- Job: front section of a floating deburring head's body. It holds the pivot on which the spindle rocks. Distances run back from its front face.
- Pivot unit: 73.98 mm across, 22 mm long, its centre at 17.5 mm; a 3 mm dowel at radius 34.4, angle 0°, clocks it. A ring threaded M76 x 1, 6 mm long, clamps it from behind.
- Rocking parts sweep 56 mm across, ahead of the pivot unit.
- Front end ring: a 59.94 mm pilot, 1.5 mm long, and eight M4 x 8 screws at radius 33.5, the first at 11.25°, through a 2.5 mm web.
- Shell behind: 98 mm outside, 80 mm bore, starting at 23.5 mm. Six M4 screws at radius 44.25, from 30°, reach 7.5 mm past that face; a 3 mm dowel sits at 0° on the same circle.
- Load: 312 N sideways at the pivot's centre.
- Metal dust and oil mist; light weight matters. 300 a year.

The pivot's centre must stay true to the shell behind, so everything hangs on one bore and one spigot. I turn the piece from 6061-T6 tube and anodise it black against handling and oil.

A 74 mm bore takes the pivot unit against a shoulder 6.5 mm thick, which puts the centre at 17.5 mm. The bore and the M76 x 1 thread are cut in one chucking, so the lock ring presses squarely. A 2 mm relief lets the threading tool run out. The load is small here: 312 / (74 x 20) = 0.2 MPa.

The shoulder's 60 mm opening clears the rocking parts and centres the end ring. Its M4 x 8 screws enter 5.5 mm, so they stop short of the pivot unit.

A 79.94 mm spigot, 12 mm long, enters the shell. Its wall is thinnest at the thread relief, 1.8 mm. The six blind M4 holes are threaded 9 mm deep for the 7.5 mm that the screws reach.

CAD program (CadQuery, mm):

```python
"""Front housing."""

import math
import cadquery as cq

HOUSING_Z = 99.5
SHELL_Z = 123
PIVOT_Z = 117
BODY_D = 98
CHAMBER_D = 80
PILOT = 0.06  # play of anodised spigots
EDGE, LEAD_IN = 0.3, 0.5
TIE_BOLTS_R, TIE_BOLTS_COUNT, TIE_BOLTS_FIRST = 44.25, 6, 30  # first: the angle of its first hole
TIE_TAP_D, TIE_TAP_PITCH, TIE_TAP_DEPTH, TIE_TAP_DRILLED = 4, 0.7, 9, 12
DOWEL_DEPTH = 4.7
DOWEL_TIGHT = 2.99
FRONT_DOWEL = (TIE_BOLTS_R, 0)
BAND_L = SHELL_Z - HOUSING_Z
WAIST_D, WAIST_LAND = 97, 3.5
SPIGOT_L, SHOULDER_D, SHOULDER_L = 12, 60, 6.5
SPIGOT_D = CHAMBER_D - PILOT
HOUSING_L = BAND_L + SPIGOT_L
PIVOT_D, PIVOT_HALF = 74, PIVOT_Z - HOUSING_Z - SHOULDER_L  # the gimbal's outer ring
PIVOT_DOWEL = (34.4, 0)  # clocks that ring on the shoulder
STACK_END = SHOULDER_L + 2 * PIVOT_HALF
LOCK_THREAD_D = 76
LOCK_RELIEF_D, LOCK_RELIEF_START = LOCK_THREAD_D + 0.4, STACK_END - 2  # d: at its floor
HOUSING_OUT = [
    (BODY_D / 2 - EDGE, 0),
    (BODY_D / 2, EDGE),
    (BODY_D / 2, WAIST_LAND),
    (WAIST_D / 2, WAIST_LAND + 0.5),
    (WAIST_D / 2, BAND_L - WAIST_LAND - 0.5),
    (BODY_D / 2, BAND_L - WAIST_LAND),
    (BODY_D / 2, BAND_L - EDGE),
    (BODY_D / 2 - EDGE, BAND_L),
    (SPIGOT_D / 2, BAND_L),
    (SPIGOT_D / 2, HOUSING_L - LEAD_IN),
    (SPIGOT_D / 2 - LEAD_IN, HOUSING_L),
]
HOUSING_IN = [
    (SHOULDER_D / 2 + LEAD_IN, 0),
    (SHOULDER_D / 2, LEAD_IN),
    (SHOULDER_D / 2, SHOULDER_L),
    (PIVOT_D / 2, SHOULDER_L),
    (PIVOT_D / 2, LOCK_RELIEF_START),
    (LOCK_RELIEF_D / 2, LOCK_RELIEF_START),
    (LOCK_RELIEF_D / 2, STACK_END),
    (LOCK_THREAD_D / 2, STACK_END),
    (LOCK_THREAD_D / 2, HOUSING_L - EDGE),
    (LOCK_THREAD_D / 2 + EDGE, HOUSING_L),
]
FRONT_SCREWS_R, FRONT_SCREWS_COUNT, FRONT_SCREWS_FIRST = 33.5, 8, 11.25


def turned(points):
    """A closed half section (radius, z), revolved about z."""
    return cq.Workplane("XZ").polyline(points).close().revolve(360, (0, 0, 0), (0, 1, 0))


def drilled(d, depth, point=118):
    """A drilled hole that goes down from the origin."""
    tip = depth + d / 2 / math.tan(math.radians(point / 2))
    return turned([(0, -tip), (d / 2, -depth), (d / 2, 1), (0, 1)])


def tapped(d, pitch, depth, drill_depth):
    """A blind tapped hole: its thread plain at the major diameter, and the tap drill's hole beyond it."""
    thread = cq.Workplane("XY", origin=(0, 0, -depth)).circle(d / 2).extrude(depth + 1)
    return drilled(d - pitch, drill_depth).union(thread)


housing = turned(HOUSING_OUT + HOUSING_IN[::-1])

tie_hole = tapped(TIE_TAP_D, TIE_TAP_PITCH, TIE_TAP_DEPTH, TIE_TAP_DRILLED).translate((0, 0, BAND_L)).val()
housing = housing.cut(
    cq.Workplane("XY")
    .polarArray(TIE_BOLTS_R, TIE_BOLTS_FIRST, 360, TIE_BOLTS_COUNT)
    .eachpoint(lambda loc: tie_hole.moved(loc))
)

dowel_hole = drilled(DOWEL_TIGHT, DOWEL_DEPTH)
housing = housing.cut(dowel_hole.translate((*FRONT_DOWEL, BAND_L)))
housing = housing.cut(dowel_hole.translate((*PIVOT_DOWEL, SHOULDER_L)))

housing = housing.cut(
    cq.Workplane("XY", origin=(0, 0, -1))
    .polarArray(FRONT_SCREWS_R, FRONT_SCREWS_FIRST, 360, FRONT_SCREWS_COUNT)
    .circle(4 / 2)
    .extrude(SHOULDER_L + 2)
)

result = housing
```
